A dome camera looks out from the top of the robot's column, and needs a mount that blends it into the sloping cap. 100 a year, white like the cap.

Datum is the centre of the camera's seat, with the camera's axis pointing forward and 10° up. The camera's flange is 46 mm across and lies in front of the seat. Behind it come a body 38 across and 4 deep, then an 18 mm stem that passes through a 20 mm hole in the cap. The dome stands 13.5 ahead of the seat and sees 120°.

The cap's front is flat and leans back 14.4° from vertical. At the datum's height it lies 6.7 mm behind the datum, measured level. Its flat reaches 60 below the datum, 35 above, and 75 to each side. The mount is fixed to this face from outside. No load but the camera's 45 g.

The camera's axis and the cap's face don't agree in angle, so the mount is a wedge. I print it in nylon powder: its back is cut to the cap's exact slope, its front leans differently, and 100 a year don't pay for a tool.

The front face is a trapezoid, 92 wide below, 112 above and 64 high, leaning back 19°. The left, right and lower sides flare out toward the cap and meet it without a step, and the broad back gives the glue area. The top edge stays square, and stands 3.6 mm off the cap.

That lean makes the face fall behind the camera's seat in its upper half. A round boss of 48 along the camera's axis fills this in, so the flange has a full ring to bear on. The ring lies between the 38.4 bore for the body and the boss's edge. Where the face stands ahead of the seat, a 46.4 recess lets the flange in. The lower lip rises only 5 mm above the seat, below the dome's view.

The part in CadQuery (millimetres):

```python
"""Camera bezel, in the robot's frame: the origin is on the floor, -y is forward and z is up. The brief's datum is at (0, 14, 1677)."""

import cadquery as cq

HEIGHT = 1720

COLUMN_W, COLUMN_FRONT, COLUMN_REAR, COLUMN_EAVE = 260, 5, 198, 1612
CAP_Z, CAP_TOP_FRONT, CAP_TOP_REAR = 1598, 32, 110

CAMERA = cq.Plane(cq.Location((0, 14, 1677), (80, 0, 0)))  # z looks out
BEZEL_FACE = cq.Plane(cq.Location((0, 3, 1643), (71, 0, 0)))


def bezel_outline(flare):
    """The bezel's section, wider by flare at the sides and the bottom."""
    low, high = 46 + flare, 56 + flare
    return (
        cq.Sketch()
        .polygon([(low, -flare), (high, 64), (-high, 64), (-low, -flare), (low, -flare)])
        .vertices("<Y")
        .fillet(6 + flare)
        .reset()
        .vertices(">Y")
        .fillet(4)
        .reset()
    )


# the cap's side profile, whose sloping front the bezel sits on
cap_body = (
    cq.Workplane("YZ")
    .polyline([
        (COLUMN_FRONT - 1, CAP_Z),
        (COLUMN_FRONT - 1, COLUMN_EAVE),
        (CAP_TOP_FRONT, HEIGHT + 1),
        (CAP_TOP_REAR, HEIGHT + 1),
        (COLUMN_REAR + 1, COLUMN_EAVE + 22),
        (COLUMN_REAR + 1, CAP_Z),
    ])
    .close()
    .extrude(COLUMN_W / 2, both=True)
)

sections = [
    bezel_outline(flare).moved(cq.Location((0, 0, -deep)))
    for deep, flare in ((0, 0), (1.5, 2.2), (13, 9))
]

bezel = (
    cq.Workplane(BEZEL_FACE)
    .placeSketch(*sections)
    .loft(ruled=True)
    .union(cq.Workplane(CAMERA).circle(48 / 2).extrude(-12))
    .cut(cap_body)
    .cut(cq.Workplane(CAMERA).circle(38.4 / 2).extrude(-20))
    .cut(cq.Workplane(CAMERA).circle(46.4 / 2).extrude(20))
)

result = bezel
```
